A turret swings a microscope and a lamp head by 90° over a mask aligner's stage, and a part on its spindle has to meet the end stops, hold each position and signal the second one; 40 a year. Heights count from the column's top and angles anticlockwise from the rear: the spindle offers a register of 57.96 and a flange at height 11, whose four clearance holes at radius 40, at 45° and every 90° from there, lead to M6 threads in the hub above, and two stop bushes, 14 across at height 8 and radius 67, end the swing at 90° and 180°, each after a shock absorber, on a fixed bracket that fills the quadrant between them outside radius 59. From the viewing position the turret turns clockwise, with about 0.5 J; a 5 mm detent ball pushes up with 30 N at -45°, radius 66, and an inductive sensor with a reach of 1.5 looks up at 200°, radius 66, from 0.2 below the top.

One disc can do all three jobs. Stops and detent ball work on bare metal, so it is turned from 304, which is harder than aluminium and needs no coating.

It is 148 across, and half of it is cut back to radius 54. The two ends of that relief lie on one diameter. With the bushes 90° apart, they allow just 90° of swing, and the full half never enters the bracket's quadrant. The corners' radius of 5.5 ends at 59.2, so the bushes, which begin at 60, meet a flat face.

The two detent dimples are 90° cones, set 0.3 mm past the ball. The ball rests on one flank and keeps pushing the disc against its stop, with 30 N x 0.066 m = 2 N m.

The disc is 9 thick, and its underside is 2.2 from the sensor, out of reach. A 4 mm steel pin pressed in at radius 66 stands out by 1.5 and trips the sensor at the exposure position only. Four countersunk M6 screws enter from below.

The part in build123d (millimetres):

```python
"""Index disc, in the viewing position; z = 0 is its underside, 2 mm above the column's top."""

from math import cos, degrees, radians, sin
from build123d import *

UP = (0, 0, 1)
DOWN = (0, 0, -1)
CUT = Mode.SUBTRACT
CLEARANCE = {3: 3.4, 4: 4.5, 5: 5.5, 6: 6.6, 8: 9}
DOWEL_SEAT = {3: 2.98, 4: 3.98, 6: 5.98, 8: 7.98}


def at(point, way=UP, across=None):
    """A place whose z points along way, and whose x along across."""
    return Location(Plane(point, x_dir=across, z_dir=way))


def polar(radius, angle):
    return radius * cos(radians(angle)), radius * sin(radians(angle))


def circle(radius, angles, z, way=UP):
    return [at((*polar(radius, angle), z), way) for angle in angles]


def spots(points, z, way=UP):
    return [at((x, y, z), way) for x, y in points]


SWING = 90
DIAGONAL = (45, 135, 225, 315)
DISC_D = 148
DISC_T = 9
INDEX_R, DISC_WAIST, DETENT_ANGLE, SENSOR_ANGLE = 66, 54, -45, 200
DETENT_DEPTH = 2.1
DETENT_LEAD = 0.3
FLAG_D = 4
HUB_SCREW_R = 40


def disc(d, z, centre=(0, 0), mode=Mode.ADD):
    with Locations((*centre, (z[0] + z[1]) / 2)):
        Cylinder(d / 2, z[1] - z[0], mode=mode)


def drill(places, d, depth, mode=CUT):
    with Locations(*places):
        Cylinder(d / 2, depth, align=(Align.CENTER, Align.CENTER, Align.MAX), mode=mode)


def countersink(places, size, depth):
    """For ISO 10642 heads."""
    drill(places, CLEARANCE[size], depth)
    with Locations(*places):
        Cone(size / 2, 1.12 * size, 0.62 * size, align=(Align.CENTER, Align.CENTER, Align.MAX), mode=CUT)


def dimples(points, z, depth):
    """90 degree seats for detent balls, in a face that looks down."""
    with Locations(*spots(points, z + depth / 2)):
        Cone(depth, 0, depth, mode=CUT)


lead = degrees(DETENT_LEAD / INDEX_R)
with BuildPart() as plate:
    disc(DISC_D, (0, DISC_T))
    disc(58, (0, DISC_T), mode=CUT)
    chamfer(plate.edges().filter_by(GeomType.CIRCLE), 0.8)
    # The ends of the relief meet the shock absorbers, and then the stop bushes; the dimples take the detent
    with BuildSketch() as relief:
        Rectangle(DISC_D, 2 * DISC_D, align=(Align.MAX, Align.CENTER))
        Circle(DISC_WAIST, mode=CUT)
        fillet(relief.vertices().sort_by_distance((0, 0, 0))[:2], 5.5)
    extrude(amount=DISC_T, mode=CUT)
    dimples([polar(INDEX_R, DETENT_ANGLE + a) for a in (-lead, SWING + lead)], 0, DETENT_DEPTH)
    disc(DOWEL_SEAT[FLAG_D], (0, DISC_T), polar(INDEX_R, SENSOR_ANGLE + SWING), CUT)
    countersink(circle(HUB_SCREW_R, DIAGONAL, 0, DOWN), 6, DISC_T)

result = plate.part
```
